Two ball bearings on a 12 mm shaft in a robot's wrist have to be kept apart. Their inner rings face each other at 28 mm and 146 mm from the wrist's tilt axis, and their shoulders measure about 15 mm across. An M4 screw in the shaft's end clamps the whole row of gear, rings and spacing piece against a collar, with about 4 kN.

The piece turns with the shaft at up to about 450 rpm inside a fixed bore of 21 mm, in grease. It carries no torque. The robot is built 400 times a year.

This is a plain compression member, so a length of precision steel tube is enough. It is sawn, its bore is reamed, and both ends are faced to 118 mm. The ends matter most: if they were not square, the clamp would tilt the bearing rings.

The tube is 15 mm outside with a 1.4 mm wall. It is bought as 15 × 1.5 mm, a stock size, whose 12 mm bore could bind on the shaft; reaming to 12.2 mm leaves the 1.4 mm. Its 12.2 mm bore slides over the shaft without centring on it, and its end meets the rings' shoulders and leaves the shields free. Outside, 3 mm remain to the fixed bore.

Under 4 kN the stress is 4,000 / (π × 13.6 × 1.4) = 67 MPa, well below the yield of S235. The grease protects it from rust, so it has no coating. Turning the same piece from solid bar would waste most of the metal and need a long bore drilled from the solid.

The model, in CadQuery:

```python
"""Pinion shaft sleeve."""

import cadquery as cq

LAY_BEARING_WIDTH = 6
LAY_BEARING_X = (22, 146)
LAY_SLEEVE = (15, 1.4)  # tube and wall

LAY_SPAN = (LAY_BEARING_X[0] + LAY_BEARING_WIDTH, LAY_BEARING_X[1])

outside, wall = LAY_SLEEVE
start, end = LAY_SPAN
sleeve = (
    cq.Workplane("XY")
    .workplane(offset=start)
    .circle(outside / 2)
    .circle(outside / 2 - wall)
    .extrude(end - start)
)

result = sleeve
```
